- Closes one long side of a gear reducer's oil sump and ties an output bearing bar to the base.
- Datum: middle of the wall's lower edge, which stands on the base plate.
- The bearing bar lies on top, 213.2 mm up; it is 616 mm long, its inner face flush with the wall's.
- End walls meet the inner face from 287 mm either side of the datum. Outside ribs stand at ±152.4 mm.
- Taper pipe fittings enter from outside (along, up): oil gauge R 1/4 at (35, 66), spare port R 1/4 at (95, 46), drain R 1 at (−200, 24).
- A 15 mm thick pad backs the drain outside and is tapped together with the wall.
- Load: about 4.5 kN from each of two bearings, upward and lengthwise. Oil at about 100 °C, no pressure.
- 25 a year.

The load hardly stresses this wall. Two bearings lifting with less than 4.5 kN each, over 616 mm of 12 mm plate, make about 1 MPa. The pipe threads decide it. In 12 mm plate an R 1/4 port has nine pitches of 1.337 mm, so the gauge and the spare plug need no bosses. The R 1 drain would have only five pitches, but with the 15 mm pad it has eleven.

The wall is a plain S235 rectangle, 616 × 213.2 mm, laser-cut with its three holes. It welds readily to the base, bar, ribs and end walls. The ports are tapped after welding and stress relief, so heat can't distort the threads and the drain thread runs true through wall and pad.

The drain hole's edge stays 7.4 mm above the lower edge, which keeps a strip of plate for the weld to the base.

CAD program (CadQuery, mm):

```python
"""Rear wall."""

import cadquery as cq

INCH = 25.4
SPLIT_Z = 13 * INCH
PIPE_1_4 = 13.16
PIPE_1 = 33.25
BASE_T = 22
WALL_T = 12
BAR_L = 616
BAR_H = 95
WALL_H = SPLIT_Z - BAR_H - BASE_T
SPARE_PORT = (95, 68)
GAUGE_PORT = (35, 88)
DRAIN_PORT = (-200, 46)
REAR_PORTS = [(SPARE_PORT, PIPE_1_4), (GAUGE_PORT, PIPE_1_4), (DRAIN_PORT, PIPE_1)]

wall = cq.Workplane("XY").box(BAR_L, WALL_H, WALL_T, centered=(True, False, False))
for (y, z), d in REAR_PORTS:
    wall = (
        wall.faces(">Z")
        .workplane(origin=(0, 0, 0))
        .pushPoints([(y, z - BASE_T)])
        .hole(d)
    )

result = wall
```
